- Anchors the roll motor of a robot's forearm from inside a closed belt room, where no spanner can hold a loose nut.
- The motor sits outside a 10 mm wall and slides 2 mm each way to tighten its belt; the plate moves with it.
- Motor: four M5 screws on a 70 mm circle, at 45° to the slide, through 10 mm holes in the wall, round an opening of 50 × 54 mm.
- On the motor's shaft a pulley hub of 26 mm diameter passes the plate. The pulley's 41 mm flange starts 7.8 mm from the wall's inner face.
- The room is 100 mm across round the motor's middle position.
- Holds a 1.7 kg motor against the belt's pull, with vibration. Dry. 120 a year.

All four nuts become one piece. A square steel plate with four tapped M5 holes cannot spin, slides with the motor and can be fitted with one hand.

At 5 mm thick it has six turns of M5 thread and stops 2.8 mm short of the pulley's flange. The screws can run a little past it without reaching the belt. The plate is 62 mm square with 6 mm corners; these reach 41 mm from the middle, so even with the motor at the end of its slide they clear the room's wall by more than 6 mm.

A 40 mm hole passes the 26 mm hub with 7 mm all round.

It is laser-cut, tapped and zinc-plated. The parts list has it in DC01, which must change to 5 mm hot-rolled S235: DC01 is cold-rolled sheet, and its standard range ends at 3 mm.

The model, in CadQuery:

```python
"""Nut plate."""

import cadquery as cq

MOTOR_CIRCLE, MOTOR_SCREW = 70, 5
NUT_PLATE_THICK = 5
NUT_PLATE, NUT_PLATE_CORNER, NUT_PLATE_HOLE = 62, 6, 40

plate = (
    cq.Workplane("XY")
    .rect(NUT_PLATE, NUT_PLATE)
    .extrude(NUT_PLATE_THICK)
    .edges("|Z")
    .fillet(NUT_PLATE_CORNER)
)

# Tapped holes
screws = (
    cq.Workplane("XY")
    .polarArray(MOTOR_CIRCLE / 2, 45, 360, 4)
    .circle(MOTOR_SCREW / 2)
    .extrude(NUT_PLATE_THICK)
)

result = plate.cut(cq.Workplane("XY").circle(NUT_PLATE_HOLE / 2).extrude(NUT_PLATE_THICK)).cut(screws)
```
